All external plugs of a robot meet at one box on its base. You are designing the plate that closes the box and carries the fittings.

The box is 450 x 225 mm outside and 420 x 195 mm at its mouth. From the centre of the mouth, six M5 threads lie at x = 0 and ±190, y = ±102.5. A flat gasket goes between.

Outside go:
- a 400 V power socket: flange 43 x 140, body 35 x 110, M4 screws at ±16, ±65;
- a signal socket: flange 43 x 93, body 35 x 63, M4 screws at ±16, ±41.5;
- a battery box: 116 x 78, two M4 screws 100 apart, a lead from its middle.

Inside goes a circuit board, 70 x 100, on M3 standoffs at ±30, ±45.

Plugs are pulled and shoved daily by hirers. The closed box must keep to IP54. Fitters cannot reach nuts behind the plate. Yearly need: 1,000.

With no access for nuts, the plate itself has to hold the threads. That sets its thickness: 4 mm of S235 gives an M4 screw one diameter of thread, and it stays flat on the gasket between six screws. It is laser-cut, tapped in a jig and painted. Its fourteen threads go right through, and dry they would let splashes in, so the screws and standoffs are set in threadlocker, which seals them.

The outline equals the box's, with 22 mm corners. The four fittings stand side by side so that none covers another: battery box at x = −150, power socket at −45, board at 70, signal socket at 165. The flanges of battery and power socket are 25.5 mm apart, and the board's edge is 38.5 mm from the signal socket's flange.

The socket openings are 36 x 112 and 36 x 65 mm, so neither socket fits the other's place. A 20 mm hole behind the battery box passes its lead, and the box's own base covers it.

The plate carries 400 V and lies on rubber, and through its paint only chance contact at the screws would earth it. So an M6 weld stud, 16 mm long, stands on its inner face at x = 0, y = 70, for a 4 mm² earth lead to the box. It needs no hole that could leak, and is welded on before painting and capped to keep it free of paint. The box's designer is asked for an M6 thread in the box's floor, for this lead alone.

The model, in OpenSCAD:

```openscad
// Connector panel.

$fn = 96;
eps = 0.01;

M5_CLEARANCE = 5.5;

BOX_W = 450;
BOX_BOTTOM = 10;
BOX_TOP = 235;
BOX_H = BOX_TOP - BOX_BOTTOM;
PANEL_T = 4;
PANEL_SCREWS = [for (x = [-190, 0, 190], y = [-BOX_H / 2 + 10, BOX_H / 2 - 10]) [x, y]];
POWER_SOCKET = [-45, -20];
SIGNAL_SOCKET = [165, -10];
BATTERY_BOX = [-150, 40];
BOARD_AT = [70, -10];
// housings: [cut, screws]
SIZE_24B = [[36, 112], corners(16, 65)];
SIZE_10B = [[36, 65], corners(16, 41.5)];
SOCKETS = [[POWER_SOCKET, SIZE_24B], [SIGNAL_SOCKET, SIZE_10B]];
BOARD_HOLES = corners(30, 45);
EARTH_STUD = [0, 70];  // an M6 weld stud, kept free of paint
EARTH_STUD_D = 6;
EARTH_STUD_L = 16;
BATTERY_SCREWS = [[-50, 0], [50, 0]];

function corners(x, y) = [[x, y], [-x, y], [-x, -y], [x, -y]];

module centred(size, radius) {
    offset(r = radius)
        square([size[0] - 2 * radius, size[1] - 2 * radius], center = true);
}

// Holes right through the panel.
module drilled(points, d) {
    for (p = points)
        translate([p[0], p[1], -eps])
            cylinder(d = d, h = PANEL_T + 2 * eps);
}

module connector_panel() {
    difference() {
        linear_extrude(PANEL_T)
            centred([BOX_W, BOX_H], 22);

        drilled(PANEL_SCREWS, M5_CLEARANCE);

        // all threads go right through; threadlocker seals them
        for (socket = SOCKETS)
            translate(socket[0]) {
                translate([0, 0, -eps])
                    linear_extrude(PANEL_T + 2 * eps)
                        centred(socket[1][0], 2);
                drilled(socket[1][1], 4);
            }

        translate(BATTERY_BOX) {
            drilled([[0, 0]], 20);
            drilled(BATTERY_SCREWS, 4);
        }

        translate(BOARD_AT)
            drilled(BOARD_HOLES, 3);
    }

    // on the inner face
    translate([EARTH_STUD[0], EARTH_STUD[1], -EARTH_STUD_L])
        cylinder(d = EARTH_STUD_D, h = EARTH_STUD_L + PANEL_T / 2);
}

connector_panel();
```
